- Carries a machine's signal tower on a conduit and lets six wires up; 50,000 a year.
- Datum: z = 0 at the conduit entry, on the axis.
- Conduit: male 1/2-14 NPT, 15.8 bore; at least 13.6 mm of thread. Wires must stay off its edge.
- Above: a collar 42.5 across, over a shoulder at z = 28.5, locking in 30° clockwise. Heights from there: seat 37.4 across, 2.2 high; bore 34.9, 18.9 deep; recesses 37.4 across at 90°, 200°, 340°, heights 6.04 to 10, for lugs of ±10° with 3 mm end radii; click pocket at 277°, radius 18.2, behind a rib of radius 17.4.
- O-ring 36.5 x 1.5 on the shoulder, gland 40.8 across.
- Terminals need 14 mm radius above z = 31. Board ears, 33.4 across, stand at z = 41.6 and may come down with 40 N.
- 85 N sideways at z = 142.
- UL 94 V-0; IP66.

The piece joins a taper thread to a twist lock, and it encloses field wiring. I mould it in V-0 polycarbonate, with an unscrewing core for the thread, which saves tapping 50,000 necks.

The thread runs 16 mm. Above it a lip narrows to 15.2 mm, inside the conduit's 15.8, so taut wires stay off the cut edge. A rounded well then opens toward the terminals.

The neck grows from 27 mm across to 28.6 at its root. Above the lip, 85 N × 122 mm = 10.4 N m gives about 8 MPa. A 5 mm fillet carries the neck into the flange.

The spigot is 34.6 mm across, leaving 0.15 mm a side, and 12.9 high, so its rim ends 0.2 mm under the board's ears. A wider foot centres the collar and holds the O-ring. Each lug has a ramp under its nose to draw the collar down on the ring. A U-shaped slot frees a tongue in the wall, whose nub makes the click.

The model, in FreeCAD:

```python
"""Lower base."""

import math
import FreeCAD as App
import Part
from FreeCAD import Vector

DRAFT = 0.6
STEP_DRAFT = 0.03  # mm, on the walls of low steps
PLAY = 0.15
TUBE_R = 20.0
BASE_R = 21.25
SEAM_Z = 28.5
FLANGE_T, FLANGE_EDGE, FLARE_R = 2.5, 1.5, 5.0
NECK_END_R, NECK_ROOT_R, NECK_EDGE = 13.5, 14.3, 1.0
NPT_D = 21.22
NPT_TAPER = 1 / 16
NPT_L = 16.0
THROAT_R, WELL_R = 7.6, 11.4  # the throat is narrower than the conduit's 15.8 bore
SPIGOT_R = 17.3
SPIGOT_H = 12.9
SPIGOT_BORE_R = 15.1
PILOT_R, PILOT_H = 18.55, 2.0  # the spigot's foot centres the collar and carries the O-ring
RECESS_R = PILOT_R + PLAY
LUGS = (90, 200, 340)  # unevenly spaced, so that the collar goes on at one angle only
LUG_R, LUG_Z, LUG_H, LUG_ARC, LUG_END_R = 18.5, 6.0, 3.8, 10, 3.0
LUG_PATH_R = RECESS_R - LUG_END_R
RAMP_L, RAMP_RISE = 3.6, 0.75  # under each lug's nose; it draws the collar down on the O-ring
NUB_ANGLE, NUB_R, NUB_TIP = 277, 18.1, 0.5
HOLD_FLANK = 75
TONGUE_ROOT, TONGUE_END, TONGUE_Z, TONGUE_TOP, TONGUE_GAP = -11.0, 4.0, 3.2, 9.6, 1.0

ORIGIN, UP = Vector(0, 0, 0), Vector(0, 0, 1)


def lean(height, angle=DRAFT):
    return height * math.tan(math.radians(angle))


def polar(radius, angle, z=0):
    return Vector(radius * math.cos(math.radians(angle)), radius * math.sin(math.radians(angle)), z)


def face_of(curves):
    return Part.Face(Part.Wire([curve.toShape() for curve in curves]))


def turned(*points):
    """An outline of (r, z) or (r, z, corner radius), revolved about the axis."""
    corners = [Vector(point[0], 0, point[1]) for point in points]
    stops = []
    for i, point in enumerate(points):
        corner = corners[i]
        if len(point) == 2:
            stops.append([corner])
            continue
        radius = point[2]
        back = (corners[i - 1] - corner).normalize()
        ahead = (corners[(i + 1) % len(corners)] - corner).normalize()
        half = back.getAngle(ahead) / 2
        inward = (back + ahead).normalize()
        reach = radius / math.tan(half)
        stops.append([corner + back * reach,
                      corner + inward * (radius / math.sin(half) - radius),
                      corner + ahead * reach])
    curves = []
    for i, stop in enumerate(stops):
        curves.append(Part.LineSegment(stops[i - 1][-1], stop[0]))
        if len(stop) == 3:
            curves.append(Part.Arc(*stop))
    return face_of(curves).revolve(ORIGIN, UP, 360)


def track(start, end):
    """A curved stretch with round ends between two angles."""
    inner, outer, middle = LUG_PATH_R - LUG_END_R, LUG_PATH_R + LUG_END_R, (start + end) / 2
    return face_of([
        Part.Arc(polar(outer, start), polar(outer, middle), polar(outer, end)),
        Part.Arc(polar(outer, end), polar(LUG_PATH_R, end) + polar(LUG_END_R, end + 90), polar(inner, end)),
        Part.Arc(polar(inner, end), polar(inner, middle), polar(inner, start)),
        Part.Arc(polar(inner, start), polar(LUG_PATH_R, start) + polar(LUG_END_R, start - 90), polar(outer, start)),
    ])


def nub_outline():
    """The detent's nub from above: a steep flank that holds, and a flat one that leads in."""
    rise = 1.3
    corners = (NUB_R - rise, -rise / math.tan(math.radians(HOLD_FLANK))), (NUB_R, 0), (NUB_R, NUB_TIP), (NUB_R - rise, NUB_TIP + rise)
    turn = App.Rotation(UP, NUB_ANGLE)
    return [turn.multVec(Vector(x, y, 0)) for x, y in corners]


def tongue_slot():
    """The U-shaped slot that frees the detent's tongue from the spigot's wall."""
    low, high, end = TONGUE_Z - TONGUE_GAP / 2, TONGUE_TOP + TONGUE_GAP / 2, TONGUE_END + TONGUE_GAP / 2
    r = TONGUE_GAP / 2
    root = TONGUE_ROOT + r
    s = r * math.sqrt(0.5)

    def at(x, z):
        return Vector(x, -9, z)

    outline = face_of([
        Part.LineSegment(at(root, low - r), at(end, low - r)),
        Part.Arc(at(end, low - r), at(end + s, low - s), at(end + r, low)),
        Part.LineSegment(at(end + r, low), at(end + r, high)),
        Part.Arc(at(end + r, high), at(end + s, high + s), at(end, high + r)),
        Part.LineSegment(at(end, high + r), at(root, high + r)),
        Part.Arc(at(root, high + r), at(root - r, high), at(root, high - r)),
        Part.LineSegment(at(root, high - r), at(end - r, high - r)),
        Part.LineSegment(at(end - r, high - r), at(end - r, low + r)),
        Part.LineSegment(at(end - r, low + r), at(root, low + r)),
        Part.Arc(at(root, low + r), at(root - r, low), at(root, low - r)),
    ])
    return outline.extrude(Vector(0, -TUBE_R, 0))


def spigot():
    """The solid male half of the twist lock, on a shoulder at z = 0."""
    rim = Part.makeCylinder(LUG_R, LUG_H, Vector(0, 0, LUG_Z))
    nose = [Vector(0, LUG_END_R - RAMP_L, LUG_Z), Vector(0, LUG_END_R, LUG_Z), Vector(0, LUG_END_R, LUG_Z + RAMP_RISE)]
    ramp = Part.Face(Part.makePolygon(nose + nose[:1])).extrude(Vector(TUBE_R, 0, 0))
    lugs = []
    for angle in LUGS:
        lug = track(angle - LUG_ARC, angle + LUG_ARC).translated(Vector(0, 0, LUG_Z)).extrude(Vector(0, 0, LUG_H))
        lugs.append(lug.common(rim).cut(ramp.rotated(ORIGIN, UP, angle + LUG_ARC)))
    male = turned((0, 0), (PILOT_R + STEP_DRAFT, 0), (PILOT_R, PILOT_H, 0.2), (SPIGOT_R, PILOT_H),
                  (SPIGOT_R - lean(SPIGOT_H - PILOT_H), SPIGOT_H, 0.8), (0, SPIGOT_H))
    male = male.multiFuse(lugs).removeSplitter().cut(tongue_slot())
    corners = nub_outline()
    nub = Part.Face(Part.makePolygon(corners + corners[:1])).translated(Vector(0, 0, TONGUE_Z))
    return male.fuse(nub.extrude(Vector(0, 0, TONGUE_TOP - TONGUE_Z))).removeSplitter()


def wire_room():
    """The taper thread, a lip that keeps the wires off the conduit's edge, and the cored flare"""
    top, thread_end_r = SEAM_Z + SPIGOT_H, (NPT_D - NPT_L * NPT_TAPER) / 2
    return turned((0, 0), (NPT_D / 2, 0), (thread_end_r, NPT_L), (THROAT_R, NPT_L, 0.5), (THROAT_R, NPT_L + 1.6, 0.8), (WELL_R, NPT_L + 2.2, 1.0),
                  (WELL_R + 0.4, SEAM_Z - FLANGE_T - 1, 5.0), (SPIGOT_BORE_R - lean(SPIGOT_H), SEAM_Z + 0.5, 1.5), (SPIGOT_BORE_R, top), (0, top))


def make_lower_base():
    flange_z = SEAM_Z - FLANGE_T
    base = turned((0, 0), (NECK_END_R, 0, NECK_EDGE), (NECK_ROOT_R, flange_z, FLARE_R), (BASE_R, flange_z, FLANGE_EDGE), (BASE_R, SEAM_Z), (0, SEAM_Z))
    base = base.fuse(spigot().translated(Vector(0, 0, SEAM_Z))).removeSplitter()
    return base.cut(wire_room()).removeSplitter()


result = make_lower_base()
Part.show(result)
```
